Background: a 1,280 kg site vehicle runs on four solid-tyred wheels of 323 mm diameter. This piece joins the rim to the hub, and the same piece has to serve driven and idle wheels.

- Rim: a steel ring, 248.5 inside diameter and 96 wide, to be joined for good.
- Hub: flange 238 diameter with its flat face in the middle plane of the tyre, pilot 180 diameter, five equally spaced M12 threads on a 215 circle. The wheel comes off outward.
- Hexagon screw heads, 18 across flats, need room for a socket.
- Radial load 6.3 kN; sideways skid 4.4 kN at the tyre's tread; drive torque 270 N·m.
- Mud, water and concrete dust.
- Quantity: 240 a year.

A flat ring does the job, because the hub's face already lies in the tyre's middle plane and no dish is needed. It is laser-cut from 9.53 mm S235 and welded into the steel rim.

The outside is 248.28, 0.1 a side under the rim's bore, so it drops in and the weld has almost no gap to fill. The 180.4 bore centres on the hub's pilot. Five 13.5 holes pass the M12 screws, with about 10 mm of metal left on either side of each.

The skid is the hardest load: 4.4 kN × 0.1615 m = 711 N·m tries to tilt the rim on the hub. Five screws hold it, and the worst takes 711 N·m / (2.5 × 0.1075 m) = 2.65 kN from the tilt, and a fifth of the skid's own outward pull, 0.88 kN: 3.53 kN in all. Over the 16.6 mm between screw circle and rim this bends a strip of plate about 51 mm wide, less its 13.5 hole, with about 103 MPa, under half of S235's yield. The plate is thicker than strength asks; in return it gives the screws a stiff seat and the rim a fillet weld on both faces. Keep the weld's leg to 4 mm: the hub's flange leaves it 5.2 mm on the inboard face, and a socket of 25 mm outside diameter leaves it 4.2 mm on the outboard one.

The model, in CadQuery:

```python
"""Wheel disc."""

import math
import cadquery as cq


def ring(pcd, count, start=0, at=(0, 0)):
    return [(at[0] + pcd / 2 * math.cos(a), at[1] + pcd / 2 * math.sin(a)) for a in (math.radians(start + 360 * k / count) for k in range(count))]


T5 = 4.76
T10 = 9.53
PASS = {3: 3.4, 4: 4.5, 5: 5.5, 6: 6.6, 8: 9, 10: 11, 12: 13.5, 16: 17.5}  # clearance holes
RIM_D = 258
HUB_D = 180
WHEEL_BOLTS = ring(215, 5, 60)

disc = (
    cq.Workplane("XY")
    .circle((RIM_D - 2 * T5 - 0.2) / 2)
    .circle((HUB_D + 0.4) / 2)
    .extrude(T10)
    .cut(cq.Workplane("XY").pushPoints(WHEEL_BOLTS).circle(PASS[12] / 2).extrude(T10))
)

result = disc
```
